Along each short end of a garment rack's wire shelf, two equal bars, one 22 mm above the other, join the corner collars and form a truss with a zigzag joined to them at crests 60 mm apart. The posts' centres are 420 mm apart; the bar's axis runs 12.2 mm outside the line through them, and there the collars have an outer radius of 15.9 mm. On the top shelf a hook 24 mm wide, with 7 mm of room inside it, hangs 148 N of clothes on the upper bar, midway between two crests; fourteen deck wires fixed under that bar add about 10 N, and the bars also help to keep the posts upright when the rack is pushed. The yearly need is 360,000 bars, bright, for dry rooms.

A round wire of 5 mm fits the 7 mm hook with room to swing it on. I use S355, straightened from coil, cut, welded and then chromed with the shelf.

Between crests the hook bends the wire by at most 148 N x (60 / 4 - 24 / 8) mm = 1.8 N·m, or 145 MPa. The truss adds 148 x 400 / 4 / 22 = 670 N along the wire, or 34 MPa. Together that is about 180 MPa, against a yield of 355. The deck wires add little, and what a push adds is still to be tested.

The wire meets each collar off centre, where the collar's radius stands at 50 degrees to the wire. Both ends are therefore mitred to that angle and touch the collar squarely for the weld. The length along the axis follows: 420 - 2 x 15.9 x cos 50° = 399.6 mm. One cut piece serves all four places on a shelf.

The part in OpenSCAD (millimetres):

```openscad
// End rim.

$fn = 96;

SPAN_Y = 420;
TAPER = 1.5;  // degrees a side, sleeve and collar alike
SLEEVE_D = 31;
SLEEVE_SHOWS = 6;
SQUEEZE = 0.03;  // of the sleeve's wall on post and collar, once it is wedged
COLLAR_WALL = 1.5;
RIM_D = 5;
RIB_D = 6;
DECK_D = 2.5;
RIM_Z = 32.5;
RIM_MITRE = 50;
SET_DOWN = 0.05;  // welded wires sink together by a fifth of the thinner one; drawn just touching
RIB_Z = RIM_Z - (RIM_D + RIB_D) / 2 + SET_DOWN;
DECK_Z = RIB_Z + (RIB_D + DECK_D) / 2 - SET_DOWN;
END_RIM_Z = DECK_Z + (DECK_D + RIM_D) / 2 - SET_DOWN;

function sleeve_r(z) = SLEEVE_D / 2 - z * tan(TAPER);

function collar_r(z) = sleeve_r(z + SLEEVE_SHOWS) - SQUEEZE + COLLAR_WALL;

function rim_length(span, z) = span - 2 * collar_r(z) * cos(RIM_MITRE);

END_RIM_L = rim_length(SPAN_Y, END_RIM_Z);

length = END_RIM_L;
wire_length = length + 4 * RIM_D;
slant = RIM_D * tan(RIM_MITRE);

// the wire's outline from above, mitred at both ends
module mitred() {
    linear_extrude(height = 2 * RIM_D, center = true)
        polygon([
            [-length / 2 - slant, -RIM_D],
            [length / 2 + slant, -RIM_D],
            [length / 2 - slant, RIM_D],
            [-length / 2 + slant, RIM_D]
        ]);
}

module rim() {
    intersection() {
        rotate([0, 90, 0])
            cylinder(h = wire_length, d = RIM_D, center = true);
        mitred();
    }
}

rim();
```
